- Keeps two thin cover halves flush where they meet along a straight vertical seam at the side of a robot's tower.
- Both halves are 3 mm ABS and meet with a 0.6 mm gap. From the seam, each wall leans 3 degrees inward.
- This part stays with the rear half. The front half arrives last, straight towards the seam, and must find its place blind. It comes off again for service.
- The straight part of the seam is 300 mm high.
- Inside the wall there are 16 mm to the frame.
- Loads: a hand pressing on the joint.
- Two per robot, one at each side: 300 a year.

The two walls form a shallow roof with its ridge at the seam, so a flat strip inside it would touch only along its two long edges and stand about 0.6 mm off at the seam. I shape the outer face to follow both: a 3 degree slope to the rear for an even 0.1 mm of glue, and a slightly steeper one to the front, where the play grows to 0.3 mm.

The glued half is 14 mm wide and the free half 9 mm. The glue needs the area, while the free half only has to stop one edge from stepping past the other. Its last 3 mm taper to a 2 mm tip, which catches the front half as it comes in.

It is 3.9 mm thick at the seam, a quarter of the room inside, and 250 mm long, so it supports most of the straight seam.

A section with slopes on both sides is awkward to mill in a thin strip, and 300 a year don't justify a mould. I print it in PA12 powder, which is tough enough for the thin tip.

CAD program (CadQuery, mm):

```python
"""Seam tongue. Glued inside the rear shell's edge, at +y; the front shell's edge slides over its free half."""

import math
import cadquery as cq

GLUE = 0.1
RIB_PLAY = 0.3
DRAFT = 3
TONGUE = (14, 9, 4, 250)

(glued, free, thick, long), slope = TONGUE, math.tan(math.radians(DRAFT))

result = (
    cq.Workplane("XY")
    .polyline(
        [
            (-GLUE - glued * slope, glued),
            (-thick, glued),
            (-thick, -free),
            (-2, -free),
            (-RIB_PLAY - (free - 3) * slope, 3 - free),
            (-GLUE, 0),
        ]
    )
    .close()
    .extrude(long)
)
```
